Design the main body of a swinging gearbox that carries motor and drive wheel in a robot vacuum cleaner. Measured from its 4 mm pivot pin, along the arm and upward, the motor (10 mm boss, two M2.5 screws 16 mm apart) sits at 19.5, −2, three 2.5 mm gear pins at 29.7, −4.7, at 39.8, 3.6 and at 54.8, −2.6, and a 16 × 5 mm ball bearing for the axle at 73.5, 0; gears reach 13.2 mm outboard of the motor's face, where a screwed cover closes them and runs on the pivot pin with a 4.2 mm hole in its ear, and a 65 mm tyre runs 2 to 17.7 mm inboard of it. The wheel bears 12 N, the housing's upper stop waits 35.4 mm above the raised axle, and at full drop, 32.5° below horizontal, a stop edge and a switch plunger stand 11 mm behind the pivot, 15.5 and 20 mm above it; dust is constant, and 100,000 are made a year.

Bearing, gear pins and motor must keep their distances, so one ABS moulding seats them all. Every feature draws along the axle, so a two-plate injection mould without slides is enough.

A 2 mm floor carries the motor on one side and the gears on the other, inside a drafted wall that is 1.9 mm thick at its root. The bearing is pressed between six crush ribs, which absorb moulding scatter, and four heat-staked lugs keep it in. The model shows the lugs as staked, reaching 0.7 mm over the bearing. The mould must form them upright instead, 1.2 mm thick, 4 mm wide and 1.6 mm high, with their outer faces still 9.7 mm from the axle's centre, so that they draw and let the bearing in.

The floor extends into a fender of 35.4 mm radius, which keeps the tyre's dirt off the housing and meets the upper stop. A finger, 4.4 mm thick, rises behind the pivot to take the lower stop and press the switch.

The pivot tube is 43 mm long to resist the wheel's lean. Its drafted bore widens to 5 mm outboard, so it bears on the pin only at its inboard end, and the cover's ear carries the other. Two slots for the cover's dowels point at the third gear pin, so that case and cover can shrink unequally about it.

The model, in CadQuery:

```python
"""Right gear case, with the bearing's lugs as staked.

Arm frame: zero on the pivot, x toward the wheel, z inboard; the motor's face is at z = -23.
PIVOT, FINGER_X, FINGER_TOP, TOE and HEEL are given in the housing's level module frame instead,
x rearward and y up, with the arm at full drop.
"""

import math
import cadquery as cq

DRAFT = 1
RIB_DRAFT = 0.6
LEAD_IN = 0.3
ROOT_R = 0.5
INBOARD = cq.Vector(0, 0, 1)
CENTRE = [(0, 0)]
PIVOT = cq.Vector(-38, 20.5)
ARM_LENGTH = 73.5
ARM_DROP = 32.5
MOTOR_AT, WHEEL_AT = cq.Vector(19.5, -2), cq.Vector(ARM_LENGTH, 0)
PIVOT_BORE = 4.2
PIVOT_BOSS_D = 8
PIVOT_BOSS_TOP = 6.1
NECK = 3
FINGER_X = -27
FINGER_TOP = 43
FINGER_Z = -27.4
TOE, HEEL = (-39.5, 23), [(-22, 20.5), (-22, 25), (FINGER_X, 29)]  # the finger's foot, before and behind
CASE_R, CASE_WALL = 17.5, 1.9
WAIST_AT, WAIST_R, WAIST_BLEND = cq.Vector(37, -30), 14, 12
FACE_Z, FLOOR_Z, RIM_Z = -23, -25, -37.3
FENDER_R, FENDER_WALL, FENDER_ARC, FENDER_TOP = 35.4, 1.6, (38.5, 210), -7
SKIRT_END, SKIRT_Z, LIP, LIP_ARC = 70, -31.3, 1.1, 2.5
FENDER_RIB, FENDER_RIB_ARC = 0.7, (43.5, 45.5)
SCREWS_AT = [(62.5, 14.5), (64.6, -15.1), (28, 13), (39, -13.3), (7, -9.3), (91.6, 0)]
SCREW_BOSS_D = 4.8
SCREW_PILOT = 1.8
DOWEL_D = 2.5
DOWEL_HOLE_DEPTH = 11
DOWEL_SLOT = 0.4
DOWEL_R, DOWEL_ANGLE = 18.2, 60  # about the axle
GEAR_PIN_D = 2.5
GEAR_PIN_PRESS = 0.04
PAD_D = 5
PAD_PLAY = 0.2
PIN_CAP = (4.4, 1.2)
BEARING_D = 16
BEARING_W = 5
INNER_RING_D, BEARING_Z, BEARING_BOSS_D = 10.6, -23.5, 20.4
STAKES = 4
STAKE_R = 9.7
STAKE_HEAD = (2.4, 4, 0.8)  # as staked; to be moulded as (1.2, 4, 1.6)
CRUSH_RIBS, CRUSH_RIB_W, CRUSH_RIB_SHARE = 6, 0.6, 0.55  # the share of the seat's depth that they take
CRUSH, SEAT_PLAY = 0.2, 0.02  # interference on the ribs and play between them
STAGES = [(0.5, 12, 30), (0.5, 14, 38), (0.6, 13, 41), (0.8, 12, 35)]
FIRST_ANGLE, THIRD_ANGLE = -15, 188  # of the first gear from the motor, and of the third from the wheel
UPPER = (-26, -30)
SLEEVE_D = INNER_RING_D
CENTRE_EASE = 0.07  # more than two gears can close in by the play of their bores
CENTRES = [m * (pinion + wheel) / 2 + CENTRE_EASE for m, pinion, wheel in STAGES]
MOTOR_BOSS_D = 10
MOTOR_HOLES = 16
TAB_ANGLE = 171


def polar(radius, angle):
    return cq.Vector(radius * math.cos(math.radians(angle)), radius * math.sin(math.radians(angle)))


def heading(start, end):
    return math.degrees(math.atan2((end - start).y, (end - start).x))


def shaft_places():
    """Motor, three cluster gears and wheel, in the arm frame."""
    first = MOTOR_AT + polar(CENTRES[0], FIRST_ANGLE)
    third = WHEEL_AT + polar(CENTRES[3], THIRD_ANGLE)
    span = (third - first).Length
    aside = math.degrees(math.acos((CENTRES[1] ** 2 + span ** 2 - CENTRES[2] ** 2) / (2 * CENTRES[1] * span)))
    return [MOTOR_AT, first, first + polar(CENTRES[1], heading(first, third) + aside), third, WHEEL_AT]


SHAFTS = shaft_places()
MOTOR_SCREWS_AT = [MOTOR_AT + polar(MOTOR_HOLES / 2, turn + TAB_ANGLE) for turn in (90, -90)]
DOWELS_AT = [WHEEL_AT + polar(DOWEL_R, turn) for turn in (DOWEL_ANGLE, -DOWEL_ANGLE)]


def draft_inset(height, angle=RIB_DRAFT):
    """How far a drafted side leans in over a height."""
    return abs(height) * math.tan(math.radians(angle))


def boss(places, d, z0, z1, angle=RIB_DRAFT):
    """Round bosses along z, d across at z0 and narrowing toward z1."""
    height, way = abs(z1 - z0), INBOARD * (z1 - z0)
    if angle:
        peg = cq.Solid.makeCone(d / 2, d / 2 - draft_inset(height, angle), height, dir=way)
    else:
        peg = cq.Solid.makeCylinder(d / 2, height, dir=way)
    return cq.Workplane(origin=(0, 0, z0)).pushPoints(places).eachpoint(lambda at: peg.moved(at), True)


def bore(places, d, z0, z1, angle=0, lead_in=0):
    """Holes along z with their mouth at z0."""
    holes = boss(places, d, z0, z1, angle)
    if lead_in:
        holes = holes.add(boss(places, d + 2 * lead_in, z0, z0 + math.copysign(1.5 * lead_in, z1 - z0), 45))
    return holes


def ribbed_seat(body, at, d, z0, z1):
    """A seat with its mouth at z0 for a ring of diameter d, which is pressed in between crush ribs."""
    inward = math.copysign(1, z1 - z0)
    rib_top = z1 + CRUSH_RIB_SHARE * (z0 - z1)
    rib_depth = CRUSH + SEAT_PLAY
    ribs = (
        cq.Workplane(origin=at + INBOARD * z1)
        .polarArray((d - CRUSH + rib_depth) / 2, 0, 360, CRUSH_RIBS)
        .rect(rib_depth, CRUSH_RIB_W)
        .extrude(rib_top - z1)
    )
    return (
        body
        .cut(bore([at], d + SEAT_PLAY, z1, rib_top).cut(ribs))
        .cut(bore([at], d + SEAT_PLAY, rib_top, z0, -DRAFT))
        .cut(bore([at], d + SEAT_PLAY + 2 * LEAD_IN, z0, z0 + inward * 1.5 * LEAD_IN, 45))
    )


def case_outline(inset, z):
    """Round ends about motor and wheel, with a waist in the lower side."""
    plane = cq.Plane(origin=MOTOR_AT + INBOARD * z, xDir=WHEEL_AT - MOTOR_AT, normal=INBOARD)
    length = (WHEEL_AT - MOTOR_AT).Length
    waist = plane.toLocalCoords(WAIST_AT + INBOARD * z)
    end_r, waist_r, blend_r = CASE_R - inset, WAIST_R + inset, WAIST_BLEND - inset
    # The blends' centres lie at waist.x -+ reach
    blend_y = WAIST_BLEND - CASE_R
    turn = math.acos((blend_y - waist.y) / (WAIST_R + WAIST_BLEND))
    reach = (WAIST_R + WAIST_BLEND) * math.sin(turn)
    touch_x, touch_y = waist_r * math.sin(turn), waist.y + waist_r * math.cos(turn)
    mid_x, mid_y = reach - blend_r * math.sin(turn / 2), blend_y - blend_r * math.cos(turn / 2)
    return (
        cq.Workplane(plane)
        .moveTo(0, end_r)
        .lineTo(length, end_r)
        .threePointArc((length + end_r, 0), (length, -end_r))
        .lineTo(waist.x + reach, -end_r)
        .threePointArc((waist.x + mid_x, mid_y), (waist.x + touch_x, touch_y))
        .threePointArc((waist.x, waist.y + waist_r), (waist.x - touch_x, touch_y))
        .threePointArc((waist.x - mid_x, mid_y), (waist.x - reach, -end_r))
        .lineTo(0, -end_r)
        .threePointArc((-end_r, 0), (0, end_r))
        .close()
    )


def case_block(inset, rim_inset):
    """The case's outline from floor to rim, with drafted sides."""
    sections = [case_outline(inset, FLOOR_Z).val(), case_outline(rim_inset, RIM_Z).val()]
    return cq.Workplane(obj=cq.Solid.makeLoft(sections, True))


def fender_band(inner, outer, start, end, z0, z1, angle=RIB_DRAFT):
    """A piece of a ring about the wheel, narrowing from z0 toward z1."""
    lean = draft_inset(z1 - z0, angle)
    far = 2 * FENDER_R
    sector = (
        cq.Workplane(origin=WHEEL_AT + INBOARD * z0)
        .polyline([(0, 0), polar(far, start), polar(far, (start + end) / 2), polar(far, end)])
        .close()
        .extrude(z1 - z0, taper=angle)
    )
    return (
        cq.Workplane("XZ", origin=WHEEL_AT)
        .polyline([(inner, z0), (outer, z0), (outer - lean, z1), (inner + lean, z1)])
        .close()
        .revolve(360, (0, 0, 0), (0, 1, 0))
        .intersect(sector)
    )


def on_arm(*points):
    """Points of the module frame, as they lie on the dropped arm."""
    places = [cq.Vector(point) for point in points]
    return [polar((place - PIVOT).Length, heading(PIVOT, place) + ARM_DROP) for place in places]


def gear_case(stake):
    """The right-hand case, with lugs of the given size round the bearing."""
    start, end = FENDER_ARC
    inner = FENDER_R - FENDER_WALL

    # Floor, with the fender's back plate and the finger that stops the dropping arm and presses the drop switch
    case = case_outline(0, FLOOR_Z).extrude(FACE_Z - FLOOR_Z)
    case = case.union(fender_band(BEARING_BOSS_D / 2, inner + 0.5, start + 0.1, end - 0.1, FLOOR_Z, FACE_Z, 0))
    finger = (
        cq.Workplane(origin=(0, 0, FACE_Z))
        .polyline(on_arm(PIVOT, *HEEL, (FINGER_X, FINGER_TOP), (FINGER_X - NECK, FINGER_TOP), TOE))
        .close()
        .extrude(FINGER_Z - FACE_Z)
    )
    case = case.union(finger)

    # Wall round the gears
    lean = draft_inset(RIM_Z - FLOOR_Z)
    cavity = case_block(CASE_WALL, CASE_WALL - lean).faces(">Z").edges().fillet(ROOT_R)
    case = case.union(case_block(0, lean)).cut(cavity)

    # Fender, its skirt, and the lip and rib at its rear end
    middle = FENDER_R - FENDER_WALL / 2
    for z, reach in ((FENDER_TOP, end), (SKIRT_Z, SKIRT_END)):
        fender = (
            fender_band(inner, FENDER_R, start, reach, FLOOR_Z, z)
            .union(fender_band(middle, FENDER_R + FENDER_RIB, *FENDER_RIB_ARC, FLOOR_Z, z))
            .union(fender_band(middle, FENDER_R + LIP, start, start + LIP_ARC, FLOOR_Z, z))
        )
        case = case.union(fender)

    # Pivot tube: it bears on the pin at its inboard end
    case = (
        case
        .union(boss(CENTRE, PIVOT_BOSS_D, FLOOR_Z, PIVOT_BOSS_TOP))
        .union(boss(CENTRE, PIVOT_BOSS_D, FLOOR_Z, RIM_Z))
        .cut(bore(CENTRE, PIVOT_BORE, PIVOT_BOSS_TOP, RIM_Z, -0.5))
    )

    # Motor seat
    case = case.cut(bore([MOTOR_AT], MOTOR_BOSS_D + 0.1, FACE_Z, FLOOR_Z, lead_in=LEAD_IN))
    case = case.cut(bore(MOTOR_SCREWS_AT, 2.9, FACE_Z, FLOOR_Z))

    # Seat of the 688 bearing: its outer ring lies between a shoulder and four heat-staked lugs
    case = case.union(boss([WHEEL_AT], BEARING_BOSS_D, FACE_Z, BEARING_Z + BEARING_W))
    case = ribbed_seat(case, WHEEL_AT, BEARING_D, BEARING_Z + BEARING_W, BEARING_Z)
    case = case.cut(bore([WHEEL_AT], BEARING_D - 1.6, BEARING_Z, BEARING_Z - 0.4, 5))
    case = case.cut(bore([WHEEL_AT], SLEEVE_D + 1.2, BEARING_Z, FLOOR_Z, 3))
    lugs = (
        cq.Workplane(origin=WHEEL_AT + INBOARD * (BEARING_Z + BEARING_W))
        .polarArray(STAKE_R - stake[0] / 2, 45, 360, STAKES)
        .rect(*stake[:2])
        .extrude(stake[2], taper=DRAFT)
    )
    case = case.union(lugs)

    # Press seats of the gear pins: the motor's face closes the first, a cap each of the others
    case = (
        case
        .union(boss(SHAFTS[1:4], PAD_D, FLOOR_Z, UPPER[0] + PAD_PLAY))
        .union(boss(SHAFTS[2:4], PIN_CAP[0], FACE_Z, FACE_Z + PIN_CAP[1], 10))
        .cut(bore(SHAFTS[1:4], GEAR_PIN_D - GEAR_PIN_PRESS, UPPER[0] + PAD_PLAY, FACE_Z, lead_in=LEAD_IN))
    )

    # Bosses for the cover's screws and dowels
    for z in (RIM_Z, FACE_Z):
        case = case.union(boss([*SCREWS_AT, *DOWELS_AT], SCREW_BOSS_D, FLOOR_Z, z))
    case = case.cut(bore(SCREWS_AT, SCREW_PILOT, RIM_Z, FLOOR_Z - 2, 0.5, LEAD_IN))

    # Both dowels stand in slots that point at the third gear pin, so that case and cover may shrink unequally about it
    for grow, depth, angle in ((0, DOWEL_HOLE_DEPTH, RIB_DRAFT), (2 * LEAD_IN, 1.5 * LEAD_IN, 45)):
        mouth_d = DOWEL_D + grow
        end_d = mouth_d - 2 * draft_inset(depth, angle)
        for at in DOWELS_AT:
            turn = heading(at, SHAFTS[3])
            hole = (
                cq.Workplane(origin=at + INBOARD * RIM_Z)
                .slot2D(DOWEL_SLOT + mouth_d, mouth_d, turn)
                .workplane(offset=depth)
                .slot2D(DOWEL_SLOT + end_d, end_d, turn)
                .loft(ruled=True)
            )
            case = case.cut(hole)
    return case


result = gear_case(STAKE_HEAD)
```
